A charge controller sits on a flat plate behind a solar panel, under a plastic cover. Rain must stay out both under the cover's rim and where eight cable cores enter.

Origin: the plate's surface, at the middle of the cover.
- The cover's rim is 100 x 66 mm outside, 2 mm wide, with 4 mm corners. It is held 2.4 mm above the plate.
- One long wall, its outer face at y = 33 mm, has an entry notch. The notch is 76 mm wide at the plate and 15 mm high, and its sides lean inward at 70 degrees to the plate.
- A circuit board of 92 x 58 mm stands inside and must not be touched.
- The cores are 3.5 mm in diameter and pass through the notch at height 10.6 mm. They come in pairs 5.08 mm apart, centred at x = -25, -11, 3 and 25 mm.
- Ten seasons outdoors. 10,000 a year; any mould may have one slide at most.

Eight separate cable seals would crowd the wall, so one rubber part seals both rim and cores. EPDM stands up to weather and keeps its spring.

A flat frame, 3 mm thick, lies under the rim, which squeezes it by 0.6 mm, or 20%. The frame is 5 mm wide and reaches 1.5 mm past the rim on either side, so the cover need not land exactly. Inside, it clears the board by 0.5 mm.

On the entry side a block rises from the frame to fill the notch. It has the notch's 70 degree flanks, but is 1.2 mm wider and 1.2 mm higher. Pushing the cover down therefore wedges it tight on both flanks and the top.

Eight holes of 3.2 mm grip the 3.5 mm cores, which are threaded through before the cover goes on. The part is pressed in a two-part mould, and its single slide carries all eight pins.

The model, in CadQuery:

```python
"""Controller gasket. A flat frame under the cover's rim, with a block that the cores are threaded through."""

import math

import cadquery as cq

LEAD = 3.5  # each core of a flat, fine-stranded, weatherproof twin cable, 2 x 1.5 mm2
PLATE_SHEET = 1.5
BOARD = (92, 58, 1.6)
STANDOFF = 6
BLOCKS = (-25, -11, 3, 25)
BLOCK_PITCH = 5.08
COVER, COVER_WALL, COVER_R, BOARD_TOP = (100, 66, 23.5), 2, 4, STANDOFF + BOARD[2] - PLATE_SHEET
GASKET = 3
GASKET_WIDTH = 5
ENTRY = BOARD_TOP + 4.5
NOTCH, NOTCH_FLANK, NOTCH_SQUEEZE, LEAD_GRIP = (76, 15), 70, 1.2, 0.3  # the gasket's block is wedged in this notch and grips each core

past = (GASKET_WIDTH - COVER_WALL) / 2
length, width = COVER[0] + 2 * past, COVER[1] + 2 * past

opening = (
    cq.Workplane("XY")
    .rect(length - 2 * GASKET_WIDTH, width - 2 * GASKET_WIDTH)
    .extrude(GASKET)
    .edges("|Z")
    .fillet(COVER_R + past - GASKET_WIDTH)
)
frame = (
    cq.Workplane("XY")
    .rect(length, width)
    .extrude(GASKET)
    .edges("|Z")
    .fillet(COVER_R + past)
    .cut(opening)
)

foot, height = (NOTCH[0] + NOTCH_SQUEEZE) / 2, NOTCH[1] + NOTCH_SQUEEZE
top = foot - height / math.tan(math.radians(NOTCH_FLANK))
block = (
    cq.Workplane("XZ", origin=(0, width / 2, 0))
    .polyline([(-foot, 0), (foot, 0), (top, height), (-top, height)])
    .close()
    .pushPoints([(x + s * BLOCK_PITCH / 2, ENTRY) for x in BLOCKS for s in (-1, 1)])
    .circle((LEAD - LEAD_GRIP) / 2)
    .extrude(GASKET_WIDTH)
)

result = frame.union(block)
```
